This part joins a busbar cutter's oil cylinder to its frame and guides the ram. Heights are from its underside, x from the ram's axis.

- Two frame plates, 47.6 mm apart, clamp it; their top edges are at 40. M16 bolts pass through at x ±38.5, height 22.
- The cylinder screws in from above, M76 × 2. Its mouth stops at 52 on a 1 mm shim, its thread ends at 74, and its body above is 78 mm across. An M6 screw locks it from the left at 65.
- Oil pulls the cylinder upwards with 198 kN.
- The ram's 41.9 mm rod slides through. At full stroke its 47.5 mm shoulder lands at height 29 with 196 kN.
- A 58.5 mm return spring stands at 29, in pockets in the plates.
- Air under the piston must escape.
- Carrying pivots, 14 mm thick, cross at x ±76, height 11.
- 600 a year.

A round collar on a flat block would waste much bar, so the head is investment-cast in 42CrMo4, with stock on the working faces. Bore and thread are turned in one chucking to keep cylinder and ram in line. It is toughened because the ram's shoulder lands on a narrow ring: 196 kN / 387 mm² = 507 MPa.

The block is 47.6 mm thick to fill the gap between the plates. Each bolt takes 99 kN and bears on the lower side of its hole. The 13.9 mm of steel below sees 99,000 / (2 × 13.9 × 47.6) = 75 MPa in shear.

The collar is 95 mm across. Where it joins the block, the spring's open seat leaves 1,806 mm²: 198,000 / 1,806 = 110 MPa on average.

The spring's seat, 60 mm wide, opens through both flanks, and the air escapes there. Below height 19 the block narrows to 130 mm to clear the pivots.

The part in CadQuery (millimetres):

```python
"""Head. The spring's seat opens through both flanks, which vents the room under the piston."""

import cadquery as cq

CHEEK_T = 19.2
SPACER_T = 9.2
FACE_Y = SPACER_T / 2 + CHEEK_T
THROAT_W = 132
HEAD_BOLT_X, HEAD_BOLT_Z = 38.5, 232
M16_HOLE = 16.3
PLATE_X = 126
PLATE_TOP_X = 56.5
PLATE_TOP = 250
PLATE_SHOULDER = 200
PIVOT_Z = 221
PIVOT_D = 14
HEAD_Z, BLOCK_X, BLOCK_H, HEAD_H, COLLAR_D, LOCK_H = 210, 80, 40, 78, 95, 65
FLANK_H = BLOCK_H + 0.5  # the collar overhangs the upper plates without touching them
SPRING_SEAT_H = 29
SPRING_SEAT_D = 60
COLLAR_FLOOR_H = 51
COLLAR_THREAD = 76
COLLAR_UNDERCUT = (COLLAR_THREAD + 0.5, COLLAR_FLOOR_H, 4)  # a groove is root diameter, start, width
CYLINDER_D = 78
ROD_D = 42

SHOULDER_SLOPE = (PLATE_TOP - PLATE_SHOULDER) / (PLATE_X - PLATE_TOP_X)
NOSE_H = PIVOT_Z + PIVOT_D / 2 + 1 - HEAD_Z
NOSE_X = THROAT_W / 2 - 1
BLOCK_HALF = [(NOSE_X, 0), (NOSE_X, NOSE_H), (BLOCK_X, NOSE_H),
              (BLOCK_X, BLOCK_H - (BLOCK_X - PLATE_TOP_X) * SHOULDER_SLOPE), (PLATE_TOP_X, BLOCK_H)]

block = (
    cq.Workplane("XZ")
    .polyline(BLOCK_HALF + [(-x, z) for x, z in reversed(BLOCK_HALF)])
    .close()
    .extrude(FACE_Y, both=True)
    .edges(cq.selectors.BoxSelector((-NOSE_X - 1, -1, NOSE_H - 1), (NOSE_X + 1, 1, NOSE_H + 1)))
    .fillet(11)
)

collar = (
    cq.Workplane("XY", origin=(0, 0, BLOCK_H))
    .circle(COLLAR_D / 2)
    .extrude(HEAD_H - BLOCK_H)
    .faces(">Z")
    .chamfer(1.5)
)

flanks = (
    cq.Workplane("XY")
    .pushPoints([(0, -2 * FACE_Y), (0, 2 * FACE_Y)])
    .box(COLLAR_D, 2 * FACE_Y, FLANK_H, centered=(True, True, False))
)

undercut_d, undercut_start, undercut_w = COLLAR_UNDERCUT
collar_bore = (
    cq.Workplane("XZ")
    .polyline([
        (0, 0),
        (ROD_D / 2, 0), (ROD_D / 2, SPRING_SEAT_H),
        (SPRING_SEAT_D / 2, SPRING_SEAT_H), (SPRING_SEAT_D / 2, COLLAR_FLOOR_H),
        (undercut_d / 2, undercut_start), (undercut_d / 2, undercut_start + undercut_w),
        (COLLAR_THREAD / 2, undercut_start + undercut_w), (COLLAR_THREAD / 2, HEAD_H - 1),
        ((CYLINDER_D + 0.5) / 2, HEAD_H - 1), ((CYLINDER_D + 0.5) / 2, HEAD_H),
        (0, HEAD_H),
    ])
    .close()
    .revolve(360, (0, 0, 0), (0, 1, 0))
)

head_bolts = (
    cq.Workplane("XZ")
    .pushPoints([(x, HEAD_BOLT_Z - HEAD_Z) for x in (-HEAD_BOLT_X, HEAD_BOLT_X)])
    .circle(M16_HOLE / 2)
    .extrude(2 * FACE_Y, both=True)
)

# M6 for the locking screw
lock = cq.Workplane("YZ", origin=(-COLLAR_D / 2, 0, LOCK_H)).circle(6 / 2).extrude(12)

result = block.union(collar).cut(flanks).cut(collar_bore).cut(head_bolts).cut(lock)
```
